- A laser scanner looks out through a slot round the front of a robot's base. This part closes the slot's inside, so that guests don't see the works.
- Datum: x from the centreline, y rearward from the seam between the base's front and the hatch behind it (the mast's middle lies at y = -10), z from the floor.
- The slot is 44 mm high, centred at z = 181, with round ends centred at y = -67. The inside of its lips, in ABS, reaches y = -222 in the middle and about x = ±245 at y = -67.
- The scanner is 76 mm across, centred at y = -122, and stands from z = 152 to 193 on a deck.
- Screw heads on that deck reach z = 156.4. Taller parts begin at y = -34.
- The base's front, with this part bonded in, slides off forward past the fixed scanner.
- No load but its own weight; indoor, with splashes and wiping. 200 a year.

One sheet can make floor, round back and ceiling, because the slot's ends are half circles of 22 mm radius and the back can follow them. I cut 1.5 mm ABS by laser and bend it hot over a round form. ABS bonds to the base's front and takes the same paint, and with no load the thin sheet is enough.

The inside height equals the slot's 44 mm, so floor and ceiling run on without a step. The ends of the round back follow the lips' inside, from about x = ±245 at y = -67 out to about ±248 at the rear. Cut off straight at ±245, they would leave a gap of up to 3 mm on each side, and guests would see the works through it. The floor's underside lies at z = 157.5, about 1 mm over the screw heads. The back ends at y = -43.5, clear of the parts behind.

The scanner stands through the floor, so the floor needs an opening. A round hole would trap the cover. I make it a slot 80 mm wide, 2 mm clear on each side of the scanner, and let it run out to the rear. The round back is cut away over the same width, so the cover can slide forward past the scanner.

The model, in CadQuery:

```python
"""Slot liner. Floor, round back and ceiling of the scanner's slot, from one sheet."""

import math
import cadquery as cq

WALL = 3
DRAFT = 1.5
BOND = 0.1  # bond line
FIGURE = [
    (0, 283, 243, 225, 2.7, 2.7),
    (170, 261, 232, 212, 2.7, 2.7),
    (380, 225, 202, 186, 2.6, 2.6),
    (580, 185, 160, 150, 2.5, 2.5),
    (760, 141, 112, 110, 2.4, 2.4),
    (860, 117, 89, 89, 2.3, 2.4),
    (925, 106, 87, 82, 2.4, 2.6),
    (970, 112, 102, 84, 2.6, 3),
    (1006, 124, 125, 87, 2.8, 3.6),
    (1041, 137, 145, 87, 2.9, 4.2),
    (1080, 152, 152, 87, 2.9, 4.5),
    (1110, 163, 146, 87, 2.8, 4.5),
    (1143, 173, 125, 87, 2.7, 4.5),
    (1177, 180, 98, 87, 2.7, 4.5),
    (1210, 178, 73, 80, 2.6, 4),
    (1230, 163, 61, 69, 2.5, 3.4),
    (1243, 122, 56, 60, 2.3, 2.6),
    (1255, 74, 54, 56, 2.1, 2.1),
    (1275, 55, 54, 54, 2, 2),
    (1310, 55, 54, 54, 2, 2),
]
SLOT_Z, SLOT_H, SLOT_Y = 181, 44, -67  # the scanner's slot: middle, height, centre of its round ends
SLOT_GROOVE = 5.5
LINER_T = 1.5
SCANNER_Y = -122
SCANNER_D = 76


def blend(rows):
    """A curve through the rows that never overshoots them, as a function of the way along it, and its length."""
    steps = [math.hypot(*sorted(abs(v - u) for u, v in zip(a, b))[-2:]) for a, b in zip(rows, rows[1:])]
    rates = [[(v - u) / h for u, v in zip(a, b)] for a, b, h in zip(rows, rows[1:], steps)]
    slopes = [rates[0], *([2 * p * q / (p + q) if p * q > 0 else 0 for p, q in zip(a, b)] for a, b in zip(rates, rates[1:])), rates[-1]]

    def row(s):
        k = 0
        while k < len(steps) - 1 and s > steps[k]:
            s, k = s - steps[k], k + 1
        t, h = s / steps[k], steps[k]
        return [(1 + 2 * t) * (1 - t) ** 2 * a + t * (1 - t) ** 2 * h * p + t * t * (3 - 2 * t) * b + t * t * (t - 1) * h * q
                for a, b, p, q in zip(rows[k], rows[k + 1], slopes[k], slopes[k + 1])]

    return row, sum(steps)


def solve(function, value, low, high):
    """Where a rising function has that value."""
    for _ in range(26):
        middle = (low + high) / 2
        low, high = (middle, high) if function(middle) < value else (low, middle)
    return middle


def half_oval(a, width, depth, fullness):
    """A point of a half section that leans in from its parting by the draft, and runs on past it."""
    c, s = math.cos(a), math.sin(a)
    r = (abs(c) ** fullness + max(s, 0) ** fullness) ** (-1 / fullness)
    return (width - math.tan(math.radians(DRAFT)) * depth * r * s) * r * c, depth * r * s


def outward(surface, s, a):
    return (surface(s, a + 0.01) - surface(s, a - 0.01)).cross(surface(s + 0.5, a) - surface(s - 0.5, a)).normalized()


def beneath(surface, s, a, depth):
    return surface(s, a) - outward(surface, s, a) * depth


figure_row, FIGURE_L = blend(FIGURE)


def figure(side):
    """The front (-1) or the back (1) of base, skirt and torso."""
    def surface(s, a):
        z, width, front, back, full_front, full_back = figure_row(s)
        x, y = half_oval(a, width, *((front, full_front) if side < 0 else (back, full_back)))
        return cq.Vector(side * x, side * y, z)
    return surface


def at_height(z):
    return solve(lambda s: figure_row(s)[0], z, 0, FIGURE_L)


def girth(side, z, depth, a):
    """The point at height z that lies that deep under the figure's skin."""
    near = at_height(z)
    return beneath(figure(side), solve(lambda s: beneath(figure(side), s, a, depth).z, z, near - 15, near + 15), a, depth)


def half_plan(side, z, depth):
    points = [girth(side, z, depth, math.pi * k / 20) for k in range(1, 20)]
    width = min(abs(girth(s, z, depth, 0).x) for s in (1, -1))
    return [(side * width, 0), *((p.x, p.y) for p in points), (-side * width, 0)]


def plan(z, depth):
    """The figure's section at height z, that deep under its skin."""
    points = half_plan(1, z, depth) + half_plan(-1, z, depth)[1:]
    outline = cq.Workplane("XY", origin=(0, 0, z)).moveTo(*points[0])
    for middle, end in zip(points[1::2], points[2::2]):
        outline = outline.threePointArc(middle, end)
    return outline.close()


r = SLOT_H / 2
R = r + LINER_T
INSET = SLOT_GROOVE + WALL + BOND

# floor and ceiling
floor = plan(SLOT_Z - r, INSET).extrude(-LINER_T)
ceiling = plan(SLOT_Z + r + LINER_T, INSET).extrude(-LINER_T)
front = cq.Workplane("XY", origin=(0, SLOT_Y - 150, SLOT_Z)).box(600, 300, 100)

# round back
inside = cq.Solid.makeLoft(
    [plan(z, INSET).val() for z in (SLOT_Z - r - 2 * LINER_T, SLOT_Z + r + 2 * LINER_T)], True
)
back = (
    cq.Workplane("YZ", origin=(0, SLOT_Y, SLOT_Z))
    .moveTo(0, -R)
    .threePointArc((R, 0), (0, R))
    .lineTo(0, r)
    .threePointArc((r, 0), (0, -r))
    .close()
    .extrude(300, both=True)
    .intersect(cq.Workplane(obj=inside))  # its ends follow the inside of the lips
    .cut(cq.Workplane("XY", origin=(0, SLOT_Y, SLOT_Z)).box(SCANNER_D + 4, 100, 100))
)

# open to the back, so that the cover slides on past the scanner
opening = (
    cq.Workplane("XY", origin=(0, SCANNER_Y + 50, SLOT_Z - r))
    .slot2D(100 + SCANNER_D + 4, SCANNER_D + 4, 90)
    .extrude(-LINER_T)
)

result = floor.intersect(front).union(back).union(ceiling.intersect(front)).cut(opening)
```
